In a toy's three-stage drive this is the middle reduction, turning on a fixed 2 mm steel pin. Origin: pin axis, at the face of the case's boss.

- Free length between bosses: 6.1 mm.
- Driven by a nylon pinion: 9 teeth, module 0.5, profile shift +0.45, axis 14.2 mm away, from 3.65 mm outward. Reduction 48:9.
- Drives a nylon wheel: 45 teeth, module 0.6, profile shift −0.45, axis 16.1 mm away, from 0.85 to 3.35 mm. Reduction 5:1.
- Pressure angle 20 degrees.
- Round the driven wheel's axis a hub 6.6 mm across continues to 6.05 mm.
- About 290 rpm. A clutch limits the driven wheel to 0.08 N m.
- Grease only at assembly; quiet running wanted.
- 100,000 a year.

Both mates are nylon, so this gear is acetal: the unlike pair runs quietly and wears little with one greasing. The load is small. At the clutch's limit the tooth force is 0.08/0.0135 = 6 N.

Wheel and pinion are one moulding, which saves a joint that would have to carry torque. The wheel has 48 teeth of module 0.5 and is 2 mm wide. Its tip radius is 12.3 mm, which passes the neighbouring hub with 16.1 − 12.3 − 3.3 = 0.5 mm.

The pinion has nine teeth of module 0.6 and is 3.8 mm long, so it covers the driven wheel's full width. Its profile is shifted by +0.45, which thickens the tooth roots and leaves 1.2 mm of wall round the bore.

The bore is 2.1 mm for a running fit on the pin. At 5.8 mm overall the gear has 0.3 mm of end play. All teeth lie in one mould half, so wheel and pinion stay concentric.

CAD program (FreeCAD, mm):

```python
"""Second gear. +z points outward; z = 0 lies 0.45 mm outward of the boss's face, the brief's origin, so add 0.45 to z for the brief's heights."""

import math
import FreeCAD as App
import Part
from FreeCAD import Vector

BACKLASH, PINION_TIP = 0.14, 0.85
STAGES = [(10, 45, 0.35, 0.5, 0.05), (9, 48, 0.45, 0.5, 0.05), (9, 45, 0.45, 0.6, 0.1)]  # pinion, wheel, profile shift, module, centres drawn in by
PIN_D = 2
SECOND_X = (-0.3, 3.5, 5.5)


def sin(degrees):
    return math.sin(math.radians(degrees))


def cos(degrees):
    return math.cos(math.radians(degrees))


def tan(degrees):
    return math.tan(math.radians(degrees))


def polar(radius, degrees, z):
    return Vector(radius * cos(degrees), radius * sin(degrees), z)


def bore(d, mouth, end, lead):
    """A hole with a lead-in at its mouth; it is d across at its end."""
    r = d / 2
    lead_in = Part.makeCone(r + lead, r, lead, Vector(0, 0, mouth))
    return lead_in.fuse(Part.makeCylinder(r, end - mouth - lead, Vector(0, 0, mouth + lead)))


def teeth(stage, is_wheel, z0, z1):
    """Involute teeth of a stage's pinion or wheel; one lies on +x. Pinions have shortened tips."""
    count, (shift, module) = STAGES[stage][is_wheel], STAGES[stage][2:4]
    pitch, base, shift = module * count / 2, module * count / 2 * cos(20), -shift if is_wheel else shift
    root, tip = pitch + module * (shift - 1.25), pitch + module * (shift + (1 if is_wheel else PINION_TIP))

    def half_angle(r):
        roll = math.acos(min(base / r, 1))
        return math.degrees((math.pi / 2 + 2 * shift * tan(20) - BACKLASH / module / 2) / count + tan(20) - math.radians(20) - math.tan(roll) + roll)

    def flank_point(r, n, side):
        return polar(r, 360 * n / count + side * half_angle(r), z0)

    radii = [max(base, root), (max(base, root) + tip) / 2, tip]
    edges = []
    for k in range(count):
        up = [flank_point(r, k, -1) for r in radii]
        down = [flank_point(r, k, 1) for r in radii]
        gap = [down[0]]
        if root < base:
            gap += [flank_point(root, k, 1), flank_point(root, k + 1, -1)]
        gap.append(flank_point(radii[0], k + 1, -1))
        edges += [
            Part.Arc(*up).toShape(),
            Part.LineSegment(up[-1], down[-1]).toShape(),
            Part.Arc(*down[::-1]).toShape(),
        ]
        edges += [Part.LineSegment(a, b).toShape() for a, b in zip(gap, gap[1:])]
    return Part.Face(Part.Wire(edges)).extrude(Vector(0, 0, z1 - z0))


stage = 1
x = SECOND_X

gear = teeth(stage + 1, False, x[0], x[1]).fuse(teeth(stage, True, x[1], x[2])).removeSplitter()
gear = gear.cut(bore(PIN_D + 0.1, x[0], x[2] + 1, lead=0.3)).removeSplitter()

result = gear
Part.show(result)
```
